Each channel of a twelve-channel pipette needs a fixed seal round a polished steel piston of 1.6 mm, which slides up to 13.75 mm through it and may run 0.1 mm off centre. The seal sits greased in a recess of 4.6 mm diameter, under a flat retainer 1.6 mm above the recess's floor with a 1.8 mm bore; below the floor a throat narrows from 3.5 to 2.6 mm over 1.5 mm. It must hold air at 0.05 bar from 4 to 40 °C in water and ethanol vapour, must not move with the piston, and may drag with no more than 0.25 N, because one return spring lifts all twelve pistons; 96,000 a year are required.

Low drag and a firm seat ask for different shapes, so the seal has a thick flange to be clamped and a thin skirt to touch the piston.

The skirt hangs 1.2 mm down and ends in a lip of 1.4 mm bore and 0.3 mm wall. The piston stretches it by 0.2 mm, and it should press with about 0.5 N, to be tested. The skirt stays clear of the throat, so it can follow a piston that runs off centre. Above the lip the bore widens to 2.2 mm, so the piston rubs only near the skirt's end.

The flange is 4.4 mm across and 1.6 mm thick, with a 0.4 mm bead on top. The retainer presses the 2.0 mm down to 1.6 mm, a squeeze of 20%. Rubber needs somewhere to go: the bead holds 2.1 mm³, and the gap round the flange takes π × (2.3² − 2.2²) × 1.6 = 2.3 mm³.

FKM suits the vapours. It is compression moulded, parted at the flange's edge and the skirt's end, so that no flash crosses lip or bead.

The model, in OpenSCAD:

```openscad
// Piston seal. Drawn free: the retainer flattens the bead on its flange, and the piston widens the lip at the end of its tapered skirt.

$fn = 96;

GLAND_H = 1.6;
SKIRT_ROOM_D = 3.5;
// the greased lip presses on its piston with about 0.5 N
SEAL_D = 4.4;
SEAL_BORE = 2.2;
SEAL_BEAD = 0.4;
LIP_D = 1.4;
LIP_T = 0.3;
SKIRT_L = 1.2;

r = SEAL_D / 2;
lip = LIP_D / 2;
root = SKIRT_ROOM_D / 2 - 0.05;

rotate_extrude()
    polygon([
        [lip, -SKIRT_L],
        [lip + LIP_T, -SKIRT_L],
        [root, 0],
        [r, 0],
        [r, GLAND_H],
        [r - 0.2, GLAND_H + SEAL_BEAD],
        [r - 0.45, GLAND_H + SEAL_BEAD],
        [r - 0.65, GLAND_H],
        [SEAL_BORE / 2, GLAND_H],
        [SEAL_BORE / 2 - 0.2, 0]
    ]);
```
